The grip of a pull starter for hand-held garden machines, used with gloves.

- A 3 mm rope comes up through it and ends in a stopper knot about 7.8 mm across, tied after threading.
- Users pull with up to 200 N, and need at least 25 mm for their fingers between grip and body.
- At rest, a light spring holds the handle against the mouth of a plastic neck: a flat face with a 12 mm opening and a rounded lip. Under the opening, 2.4 mm down at its centre, lies a flared rope guide, tilted 20° to the face. Its bell opens on a 3 mm radius from a 4.5 mm bore to a flat rim 11.6 mm across.
- The handle must find its seat by itself each time.
- Outdoors, -10 to 80 °C, fuel and oil on the hands.
- 40,000 a year.

Fingers on both sides of the rope make a T the natural shape. The crossbar is 64 mm long and its underside stands 32.5 mm above the seat, which leaves room for gloves. The lower edges of the bar are well rounded for the fingers.

The knot drops into a well that is open at the top, so it can be tied there and drawn down. It bears on a step round a 3.8 mm hole: 200 N on 36 mm² is 5.5 MPa, little for glass-filled nylon 6. The rope hole widens to 5 mm at the foot.

A 16 mm collar lands on the neck's face and spans the opening. Below it a short nose, tapering from 11 to 6.6 mm, slips into the opening and centres the handle.

It is injection moulded. The crossbar is hollow from both ends, which keeps most of its walls near 2 mm; the crown thickens from 2 mm at the ends to 4 mm beside the well, and may sink a little there. Tapered cores form the bore from top and foot.

The part in CadQuery (millimetres):

```python
"""Handle."""

import math
import cadquery as cq

DRAFT, FINE_DRAFT = 1, 0.6
WALL = 2
ROPE_HOLE = 3.8
BAR_HALF, BAR_UNDER, BAR_END, CROWN = 32, 32.5, (33, 46.5), 48.5
STEM_FOOT, STEM_TOP, THICK, THROAT_R = 13, 15, 13, 7.5
GRIP_ROUND, TOP_ROUND, TOP_FACET, END_SLANT = 5.8, 1.5, (3.6, 0.9), 2
COLLAR_D, COLLAR_HEIGHT, SEAM = 16, 3.5, 0.15
NOSE_D, NOSE = (11, 6.6), 2.2  # leads the handle home into the guide's bell
KNOT_SEAT, KNOT_WELL, ROPE_LEAD = 10, 8.4, 5
BAR_WALL = 1.6
HOLLOW_END = 6.5


def lean(height, angle=DRAFT):
    return height * math.tan(math.radians(angle))


def both_sides(points):
    return points + [(x, -y) for x, y in reversed(points)]


def along_bar(edge):
    return 1 < edge.Center().x < BAR_HALF - 2 * END_SLANT


def long(edge):
    c = edge.Center()
    return along_bar(edge) and c.y > 1 and abs(c.z) > THICK / 2 - 0.6


def handle_body():
    """The outside of the handle; its halves part along the stem."""
    # the crown leaves the middle at the draft angle and falls to the bar's end
    run, drop = BAR_HALF - END_SLANT, CROWN - BAR_END[1]
    bend = math.atan2(drop, run) - math.radians(DRAFT)
    crown_rise = math.hypot(run, drop) / 2 * math.tan(bend / 2)
    body = (
        cq.Workplane("XY", origin=(0, 0, -THICK))
        .polyline([(0, 0), (STEM_FOOT / 2, 0), (STEM_TOP / 2, BAR_UNDER), (BAR_HALF, BAR_END[0]), (run, BAR_END[1])])
        .sagittaArc((0, CROWN), -crown_rise)
        .close()
        .extrude(2 * THICK)
        .edges(cq.selectors.NearestToPointSelector((STEM_TOP / 2, BAR_UNDER, 0)))
        .fillet(THROAT_R)
    )
    drafted = (
        cq.Workplane("XZ")
        .polyline(both_sides([(2 * BAR_HALF, THICK / 2 - lean(2 * BAR_HALF)), (0, THICK / 2)]))
        .close()
        .extrude(-2 * CROWN)
    )
    body = body.intersect(drafted)

    # the facet's long leg lies on the flat side, its short leg on the crown
    for side in (1, -1):
        edge = body.edges().filter(
            lambda e: long(e) and e.Center().y > BAR_END[1] and side * e.Center().z > 0
        ).val()
        # chamfer measures its first length on the first face that holds the edge
        first = next(f for f in body.val().Faces() if any(edge.isSame(e) for e in f.Edges()))
        facet = TOP_FACET if first.geomType() == "PLANE" else TOP_FACET[::-1]
        body = body.newObject([edge]).chamfer(*facet)

    body = body.edges().filter(lambda e: along_bar(e) and e.Center().y > BAR_END[1]).fillet(TOP_ROUND)
    body = body.edges().filter(lambda e: long(e) and e.Center().y < BAR_END[0]).fillet(GRIP_ROUND)
    body = body.faces(">X").edges().fillet(0.7)
    body = body.mirror("YZ", union=True)

    foot = (
        cq.Workplane("XY")
        .polyline([
            (THICK / 2 - 0.5, COLLAR_HEIGHT), (0, COLLAR_HEIGHT), (0, -NOSE), (NOSE_D[1] / 2, -NOSE),
            (NOSE_D[0] / 2, 0), (COLLAR_D / 2, 0), (COLLAR_D / 2, COLLAR_HEIGHT / 3),
        ])
        .sagittaArc((THICK / 2 - 0.5, COLLAR_HEIGHT), -0.3)
        .close()
        .revolve(360, (0, 0, 0), (0, 1, 0))
    )
    # the parting seam
    seam = (
        cq.Workplane("XZ", origin=(0, 1, 0))
        .pushPoints(both_sides([(0, THICK / 2 - SEAM)]))
        .polygon(4, 4 * SEAM)
        .extrude(1 - BAR_UNDER)
    )
    return body.union(foot).union(seam)


def handle_bores():
    # the knot's well, and the rope hole that tapers up to it
    bores = []
    for points in (
        [(KNOT_WELL / 2, KNOT_SEAT), (KNOT_WELL / 2 + lean(CROWN - KNOT_SEAT, FINE_DRAFT), CROWN)],
        [(ROPE_LEAD / 2, -NOSE), (ROPE_HOLE / 2, KNOT_SEAT)],
    ):
        bores.append(
            cq.Workplane("XY")
            .polyline([(0, points[0][1]), *points, (0, points[-1][1])])
            .close()
            .revolve(360, (0, 0, 0), (0, 1, 0))
        )
    return bores


def make_handle():
    width = BAR_END[1] - BAR_END[0] - BAR_WALL - WALL
    mouth = (
        cq.Sketch()
        .rect(width, THICK - 2 * lean(BAR_HALF) - 2 * BAR_WALL)
        .vertices(">X")
        .fillet(1.2)
        .reset()
        .vertices("<X")
        .fillet(GRIP_ROUND - 1.7)
        .reset()
    )
    hollow = (
        cq.Workplane("YZ", origin=(-BAR_HALF, BAR_END[0] + BAR_WALL + width / 2, 0))
        .placeSketch(mouth)
        .extrude(BAR_HALF - HOLLOW_END, taper=FINE_DRAFT)
    )
    handle = handle_body().cut(hollow).cut(hollow.mirror("YZ"))
    for bore in handle_bores():
        handle = handle.cut(bore)
    return handle


result = make_handle()
```
